Between two bulkheads in a drone's battery tray, something must carry and guide two 1.4 kg packs as they slide in from the rear. Measured from the tray's floor, its centreline and the rear bulkhead's front face, the front bulkhead begins at 162 mm, the tray is 116 mm wide inside, and both bulkheads have bays from 1.5 to 56 mm each side of the centre with their floor at height 16. Nuts and screw ends up to 6 mm high stand on the tray's floor at (±31, 42), (±31, 88), (-13, 108) and (±20, 154); an opening parachute loads each pack with 5 g, or 69 N, and 50 cradles are needed a year.

The packs only need support along their edges, so the cradle is an open grid of rails, printed in PA12 as one piece. The rails are 2 mm thick, with their tops level with the bays. Kerbs 7 mm high continue the bays' sides, so a pack cannot catch on its way forward.

A centre rib and three cross ribs, at 14, 74 and 144 mm, bring the load to the tray. Those places miss every nut and screw on the floor, and the rails pass 14 mm above it.

The longest span is 70 mm. Half a pack's 69 N spread along an outer rail gives 130 N mm there, under 10 MPa even if the 1.7 × 7 mm kerb worked alone. The cross ribs' 8 mm feet give the glue some area, and 0.3 mm at each end lets the cradle drop in.

The model, in build123d:

```python
"""Pack cradle. Rails and kerbs that carry the packs from one bulkhead to the other

x runs across the tray from its centreline, y forward and z up. The rear bulkhead's front face is at y = -94, the tray's floor at z = -102.
"""

from build123d import *

SIDES = (1, -1)
TRAY_HALF = 60
TRAY_Z = -104
TRAY_T = 2
PACK_SIZE, PACK_X, PACK_Z, PACK_REAR = (52, 200, 66), 27.5, -86, -122
BAY_W = 54.5
BAY_X = PACK_X + (BAY_W - PACK_SIZE[0]) / 2
REAR_BULKHEAD_T = 28
FRONT_BULKHEAD_Y = 68
ADD, CUT = Mode.ADD, Mode.SUBTRACT


def prism(points, low, high, plane=Plane.XY, mode=ADD, radius=0):
    with BuildSketch(plane.offset(low)) as outline:
        Polygon(*points, align=None)
        if radius:
            fillet(outline.vertices(), radius)
    extrude(outline.sketch, amount=high - low, dir=plane.z_dir, mode=mode)


def block(xs, ys, zs, mode=ADD, radius=0, plane=Plane.XY):
    (x0, x1), (y0, y1) = sorted(xs), sorted(ys)
    prism([(x0, y0), (x1, y0), (x1, y1), (x0, y1)], *sorted(zs), plane, mode, radius)


def both(half):
    return (-half, half)


AHEAD = Plane(origin=(0, 0, 0), x_dir=(0, 0, 1), z_dir=(0, 1, 0))  # sketches in z and x, along y
TRAY_INSIDE, TRAY_FLOOR = TRAY_HALF - TRAY_T, TRAY_Z + TRAY_T

ys, inner, outer = (PACK_REAR + REAR_BULKHEAD_T + 0.3, FRONT_BULKHEAD_Y - 0.3), BAY_X - BAY_W / 2, BAY_X + BAY_W / 2
with BuildPart() as cradle:
    block(both(inner), ys, (TRAY_FLOOR, PACK_Z))
    for y in (-80, -20, 50):
        block(both(TRAY_INSIDE - 3), (y - 1.5, y + 1.5), (TRAY_FLOOR, PACK_Z - 2))
        block(both(TRAY_INSIDE - 3), (y - 4, y + 4), (TRAY_FLOOR, TRAY_FLOOR + 2))
        for s in SIDES:
            block((TRAY_FLOOR + 4, PACK_Z + 4), (s * 13, s * 44), (y - 1.5, y + 1.5), CUT, 4, AHEAD)
    for s in SIDES:
        for rail, kerb in (((0, inner + 10), (0, inner)), ((outer - 10, TRAY_INSIDE - 0.3), (outer, TRAY_INSIDE - 0.3))):
            block([s * x for x in rail], ys, (PACK_Z - 2, PACK_Z))
            block([s * x for x in kerb], ys, (PACK_Z, PACK_Z + 7))

result = cradle.part
```
